In a hollow robot joint, this part leads the wires through the spinning motor shaft. It turns with the joint's output flange and carries the flange's angle to an encoder at the rear.

Distances run rearward from the flange's inner face.
- Flange: an 18 mm bore, 8.15 mm deep, ahead of that face.
- Motor shaft: 20 mm bore, from 2 to 89.5 mm, at 3,000 rpm. No contact.
- Ball bearing, 17 mm bore, from 90.5 to 94.5 mm.
- Encoder ring, 17 mm bore, from 94.5 to 98.5 mm, then an M16 x 0.75 nut, 2.5 mm thick.
- Three wires in a sleeve of 0.5 mm wall, which needs at least 11 mm clear inside.
- Flange and tube must draw out forward together once the nut is off.
- Axial load about 15 N; run-out at the encoder about 0.02 mm.
- 900 a year.

The load is tiny, so clearance and true running decide the shape. I turn it from 6061, 108.65 mm long.

The body is 19 mm across, which leaves 0.5 mm all round inside the motor shaft. A 13 mm bore leaves 12 mm inside the sleeve and a 3 mm wall.

The front is turned to 17.98 mm for a thin bond in the flange's bore, made on a centring jig so that the tube runs true. A 0.5 mm shoulder against the flange's inner face sets its depth.

At the rear, a step down to 17 mm stops the bearing at 90.5 mm. The encoder ring slides on behind it, and the nut clamps both. Every diameter behind the body is smaller than the body, so the whole piece draws out forward. The thinnest wall, about 1 mm, is under the thread, which only holds the nut.

The model, in build123d:

```python
"""Large cable tube. z runs forward, toward the flange, whose inner face lies at z = 56."""

from types import SimpleNamespace
from build123d import *

SHOULDER_OFFSET = 144.15  # J1 to the middle of the upper arm
WRIST_OFFSET = 113.5  # forearm to J5, and J4 to J6
LARGE = SimpleNamespace(
    name="Large",
    r=60, belly=63, top=78, edge=8, seam=53, slant=8.5, cap_wall=2.5, panel=46,  # drum and cap
    out=SHOULDER_OFFSET - 64, port=64, ring=5.5, band=11.5, seat=58,  # coupling: faces, bright ring, and a rubber band as wide as a countersink needs
    socket=52.25, neck=43, depth=16, seam_screws=12, m=4, seam_screw=12,  # its spigot and radial screws
    room=57.5, port_room=55.5, port_wall=6, bulkhead=(12, 22), sleeve=47, sleeve_end=25, lug=10,  # cored housing
    unit=55, unit_top=44, unit_circle=51, unit_screw=30, screws=12, first_screw=0,  # reducer size 25
    spline=43, spline_face=56, spline_circle=38.5, flange_screws=16, flange_screw=12, pitch=31, race=46,  # its output side
    output_seal=(100, 112, 6), shaft_seal=(30, 37, 4),  # lip seals: shaft, bore and width
    stator=42.5, air_gap=26, stack=(-15, 5), winding=5,  # motor
    bearing=("6806", 30, 42, 7), shoulder=16.75, lip=18.5, shaft_end=13.5, flat=1.2, shaft_bore=10,  # motor shaft
    tube_bearing=("6703", 17, 23, 4), tube=9.5, tube_seat=9, tube_bore=6.5, nut=(16, 0.75, 19),  # cable tube, and its nut: thread, pitch and flats
    plate=5, plate_circle=48, plate_screw=12, recess=42, disc=55, notch=48, notches=dict(port=19, motor=11, encoder=5.5),  # rear plate
    star_face=33.5, barrel=16, barrel_flat=15, brake_ring=21, tooth=(3, 30), pin_circle=28,  # brake; a tooth's tip, and the radius of its flanks
    slip_spring=(3, 5.5, 185), slip_nut=2.5,  # its clutch: the spring's fitted and free height and newtons; the nut's height
    code=(15, 20), window=21, pillar_circle=51, pillar_m=3, pillars=((5, 8), (24, 5)), pillar_flats=5.5, cap_screw=10, finger=8, pad=(22, 36, 22),  # rear stack
    way=52, power_d=2.1, phase_d=2, plugs=dict(port=35, tube=17, motor=39, thermistor=44, encoder=42, brake=30), clamp_angle=180, cushion=4,  # wiring
    kinds=dict(port="harness", tube="harness", motor="motor"),
    size=25, motor="85 x 20, 48 V, 3000 rpm, 1.6 N m, peak 2.7 N m", rated=120, peak=200, grams=(105, 230, 160, 380, 480, 580, 180),
)
SMALL = SimpleNamespace(
    name="Small",
    r=40.5, belly=41.5, top=57, edge=5, seam=39, slant=11, cap_wall=2, panel=29,
    out=68, port=WRIST_OFFSET - 68, ring=4, band=9, seat=39,
    socket=34.25, neck=27, depth=12, seam_screws=16, m=3, seam_screw=10,
    room=37.5, port_room=36.5, port_wall=4, bulkhead=(16, 24), sleeve=28.5, sleeve_end=12, lug=8,
    unit=37, unit_top=41, unit_circle=34, unit_screw=25, screws=8, first_screw=22.5,  # the stock gear set of size 17, ordered with a flange of 74 in place of the usual 80
    spline=30, spline_face=50, spline_circle=27, flange_screws=8, flange_screw=10, pitch=21.5, race=28.5,
    output_seal=(65, 75, 5), shaft_seal=(17, 23, 3),
    stator=25, air_gap=15, stack=(-3, 11), winding=4,
    bearing=("6803", 17, 26, 5), shoulder=9.75, lip=11, shaft_end=7.75, flat=0.6, shaft_bore=6,
    tube_bearing=("6700", 10, 15, 4), tube=5.5, tube_seat=5, tube_bore=4, nut=(10, 0.5, 12),
    plate=4.5, plate_circle=29.5, plate_screw=10, recess=25, disc=36, notch=29.5, notches=dict(port=14, motor=11, encoder=5.5),
    star_face=18, barrel=10, barrel_flat=9.2, brake_ring=13.5, tooth=(2.5, 20), pin_circle=19.5,
    slip_spring=(2, 4, 70), slip_nut=2,
    code=(10.5, 14), window=15, pillar_circle=32.5, pillar_m=2.5, pillars=((5, 8), (20, 5)), pillar_flats=4.5, cap_screw=8, finger=6, pad=(15, 21, 15),
    way=33, power_d=1.5, phase_d=1.4, plugs=dict(port=20, tube=15, motor=23.5, thermistor=26, encoder=23, brake=22, light=18), clamp_angle=90, cushion=3,
    kinds=dict(port="small harness", tube="small harness", motor="small motor"),
    size=17, motor="50 x 14, 48 V, 3000 rpm, 0.5 N m, peak 0.8 N m", rated=35, peak=54, grams=(52, 85, 55, 173, 107, 130, 42),
)
CLOSE_BOND = 0.01
TRUE_FIT = 0.004  # on the radius, H6/h5: the pilots of reducer, output flange and rear plate, which with the bonds keep wave generator and cable tube within 0.02 of the gear's axis
COUPLING_FIT = 0.005  # on the radius, H6/g7: so close that the radial screws draw the socket onto the spigot, and friction carries the load
SQUEEZED = 0.82
CORD = 1.5
LEAD = 0.5  # lead-in chamfer
RUN = 0.3  # gap between a flange and its housing
WAVE_SPRING = 1  # fitted height
SEAL_STOP = 1
SEAL_BOSS = 4
WINDING_GAP = 1.2  # from the end turns to the rear plate
SUPPORT = 3
BOARD = 1.6
STAR = 1.5
STAR_GAP = 0.5
LINING, PRELOAD_RING, HUB_FLANGE, HUB_NOSE = 0.5, 1, 1.7, 1.3
CODE_RING, CODE_HUB, NUT = 2, 2, 2.5  # output code ring: height of its track and of its hub, and the nut that clamps it
CLAMP_BORE = 6.4
CLAMP_THICK = 1
for j in (LARGE, SMALL):
    j.end = j.out - j.ring - j.band - RUN  # housing's front face
    j.land, j.bore = j.output_seal[0] / 2, j.output_seal[1] / 2
    j.spigot, j.spigot_r = j.depth - 0.5, j.socket - COUPLING_FIT
    j.floor = j.out - j.depth  # bottom of the flange's socket
    j.screw_line = j.ring + j.band / 2  # radial screws, from the coupling's face
    j.dowel_circle = (j.socket + j.neck) / 2
    j.seal_face = j.unit_top + j.m + 2  # the output seal stands clear of the reducer's screws
    j.shaft_seal_face = j.bulkhead[0] + j.bearing[3] + WAVE_SPRING + SEAL_STOP
    j.boss = (j.shaft_seal[1] / 2 + SEAL_BOSS, j.shaft_seal_face + j.shaft_seal[2])  # round the shaft seal: radius and top
    j.rebate = j.spigot_r + SQUEEZED * CORD
    j.wave = (j.unit_top, j.spline_face - 2)  # wave generator's seat
    j.web = j.winding - j.stack[0] + WINDING_GAP  # rear plate's face over the winding
    j.rear_bearing = 2 - j.stack[0]
    j.hub_foot = j.rear_bearing + j.bearing[3]
    j.well_floor = j.hub_foot + 1.5
    j.bush_top = j.star_face - STAR_GAP
    j.preload_face = j.star_face - LINING - PRELOAD_RING
    j.spring_foot = j.preload_face - j.slip_spring[0]
    j.hub_flange = j.star_face + STAR + LINING
    j.hub_end = j.hub_flange + HUB_FLANGE + HUB_NOSE
    j.hub_nose = j.code[0] + 0.5
    j.steady = j.hub_end - j.tube_bearing[3]  # the tube's shoulder, on which its bearing stands
    j.shaft_rear = j.steady - WAVE_SPRING + 0.2  # step in the hub's bore; the shaft ends 0.2 short of it
    j.code_face = j.hub_end + CODE_RING
    j.code_hub = j.tube_bearing[1] / 2 + 2.5
    j.nut_face = j.code_face + CODE_HUB
    j.tube_rear = j.nut_face + NUT
    j.thread_end = j.nut_face - j.nut[1] / 2
    j.deck = j.code_face + 0.5  # top of the support plate
    j.support = j.deck - SUPPORT
    j.clamp_circle, j.clamp_level = j.tube_seat + 4, j.floor + CLAMP_THICK + CLAMP_BORE / 2
    j.board = j.deck + j.pillars[0][0]
    j.retainer = j.board + BOARD + j.pillars[1][0]
    j.kinds.update(thermistor="pair", encoder="signal", brake="pair", light="signal")


def chamfered(points):
    """Corners (r, z), or (r, z, chamfer), as plain corners."""
    plain = []
    for k, p in enumerate(points):
        here = Vector(p[:2])
        sides = (points[k - 1], points[(k + 1) % len(points)]) if len(p) > 2 else ()
        plain += [here + (Vector(q[:2]) - here).normalized() * p[2] for q in sides] or [here]
    return [(round(p.X, 4), round(p.Y, 4)) for p in plain]


def section(points):
    """Half section of a turned piece, with its chamfers."""
    with BuildSketch(Plane.XZ, mode=Mode.PRIVATE) as sketch:
        Polygon(*chamfered(points), align=None)
    return sketch.sketch


def tube_outline(j):
    """Bonded into the flange on a centring jig; at the rear, bearing and code ring slide on and a nut holds them, so that flange and tube draw out as one."""
    front, journal, thread, step = j.tube_seat - CLOSE_BOND, j.tube_bearing[1] / 2 - TRUE_FIT, j.nut[0] / 2, 2 * j.nut[1] - j.nut_face
    tail = [(journal, step), (thread, step)] if thread < journal else []
    return [(j.tube_bore, j.floor - LEAD, 0.3), (front, j.floor - LEAD, 0.3), (front, j.spline_face), (j.tube, j.spline_face), (j.tube, -j.steady),
            (journal, -j.steady), *tail, (min(thread, journal), -j.tube_rear, 0.4), (j.tube_bore, -j.tube_rear, 0.3)]


j = LARGE

with BuildPart() as part:
    revolve(section(tube_outline(j)), Axis.Z)

result = part.part
```
